- A cover for two depth cameras on the front column of an indoor robot, at chest height, in plain view.
- Datum: the column's flat front face (129 mm wide), at the pod's lowest point.
- Cameras: 87 wide with their ears, 19 high, 14 mm deep. One has its back 73 mm up and 40 mm out and looks 12° upward; the other 52 mm up and 36 mm out, looking 49° downward.
- Both look through 1 mm dark acrylic panes, bonded in. The upper needs a view of 90 x 28 mm, the lower 76 x 10 mm seen from the front.
- Held by a steel flange under its roof, with M3 threads 30 mm either side and 20 mm out; flange top at 103 mm.
- The robot's head begins 106 mm up, and is 108 mm up over the screws. It is fitted last: the pod is screwed to its flange on the bench, and both go on the column together.
- Splashes, wiping, a hand's 50 N.
- 600 a year.

The shape follows the two lines of sight. The front leans back 12° and the underside slopes at 49°, so each camera looks squarely through its pane. The two faces meet in a chin 64 mm out. The pod is 122 mm wide, to stay on the column's flat, and 105 mm high.

I mould it in PC-ABS, which takes knocks, with 2.2 mm walls and 4 mm outer corners. The mould opens straight away from the column. The sides have 3° of draft and the roof 1°. Both camera openings are cut along that same direction, so they need no slides. Only the two screw holes in the roof lie across it, and they are drilled afterwards.

The front pane sits in a recess 0.8 mm deep, where its edge is framed. The lower pane is bonded from inside, behind its slit.

The model, in CadQuery:

```python
"""Camera pod. From the brief's datum, y runs up and z out from the column."""

from math import atan2, cos, radians, sin
import cadquery as cq

POD_W = 122
POD_H = 105
POD_OUT = 64
POD_CHIN = 51
POD_LEAN = 12
POD_WALL = 2.2
POD_R = 4
POD_TIP, POD_DRAFT = 5, 3
WINDOW_W, WINDOW_H, WINDOW_T, SLIT_W, SLIT_H, SLIT_DOWN = 104, 42, 1, 76, 10, 20
MOULD_DRAFT = 1
POD_SCREWS = 60
POD_SCREW_OUT = 20
CLEAR = {3: 3.4, 4: 4.5, 5: 5.5, 6: 6.6, 8: 9, 12: 13.5}  # ISO 273 medium clearance holes


def pair(pitch, y=0):
    return [(pitch / 2, y), (-pitch / 2, y)]


def facing(origin, z, x=(1, 0, 0)):
    return cq.Plane(origin=origin, xDir=x, normal=z)


POD_SLOPE = atan2(POD_OUT - POD_TIP, POD_CHIN)
POD_FACE = facing((0, POD_CHIN, POD_OUT), (0, sin(radians(POD_LEAN)), cos(radians(POD_LEAN))))
POD_UNDER = facing((0, POD_CHIN, POD_OUT), (0, -sin(POD_SLOPE), cos(POD_SLOPE)))
POD_ROOF = facing((0, POD_H, 0), (0, cos(radians(MOULD_DRAFT)), sin(radians(MOULD_DRAFT))))
WINDOW_UP = (POD_H - POD_CHIN) / 2


def trim(body, origin, normal):
    """Cut away everything on the normal's side of a plane."""
    waste = cq.Workplane(cq.Plane(origin=origin, normal=normal)).rect(4 * POD_W, 4 * POD_W).extrude(4 * POD_W)
    return body.cut(waste)


def pod_body(wall=0):
    side = radians(POD_DRAFT)
    faces = [
        *[(plane.origin, plane.zDir) for plane in (POD_FACE, POD_UNDER, POD_ROOF)],
        *[(cq.Vector(s * POD_W / 2, 0, 0), cq.Vector(s * cos(side), 0, sin(side))) for s in (1, -1)],
    ]
    body = cq.Workplane(origin=(0, POD_H / 2, -4 * POD_R)).box(
        2 * POD_W, 2 * POD_H, 2 * POD_OUT, centered=(True, True, False)
    )
    for origin, normal in faces:
        body = trim(body, origin - normal * wall, normal)
    body = body.edges("not <Z").fillet(POD_R - wall)
    body = trim(body, (0, 0, 0), (0, 0, -1))
    return trim(body, (0, wall, 0), (0, -cos(side), sin(side)))


def rounded(w, h, r):
    return cq.Sketch().rect(w, h).vertices().fillet(r)


POD_ROOF_HOLES = pair(POD_SCREWS, -POD_SCREW_OUT)
SLIT_AT = POD_UNDER.toWorldCoords((0, -SLIT_DOWN, 0))


def pod_moulding():
    sunk = WINDOW_T - 0.2
    pod = pod_body().cut(pod_body(POD_WALL))
    recess = (
        cq.Workplane(POD_FACE)
        .workplane(offset=-sunk)
        .center(0, WINDOW_UP)
        .placeSketch(rounded(WINDOW_W + 0.6, WINDOW_H + 0.6, 4.3))
        .extrude(sunk, taper=-POD_LEAN - 3)
    )
    pod = pod.cut(recess)
    window_at = POD_FACE.toWorldCoords((0, WINDOW_UP, 0))
    for at, w, h in ((window_at, WINDOW_W - 14, WINDOW_H - 14), (SLIT_AT, SLIT_W, SLIT_H)):
        opening = (
            cq.Workplane("XY", origin=(at.x, at.y, at.z - 12))
            .placeSketch(rounded(w, h, 3))
            .extrude(24, taper=-MOULD_DRAFT)
        )
        pod = pod.cut(opening)
    return pod


screw_holes = cq.Workplane(POD_ROOF).pushPoints(POD_ROOF_HOLES).circle(CLEAR[3] / 2).extrude(-POD_WALL)

result = pod_moulding().cut(screw_holes)
```
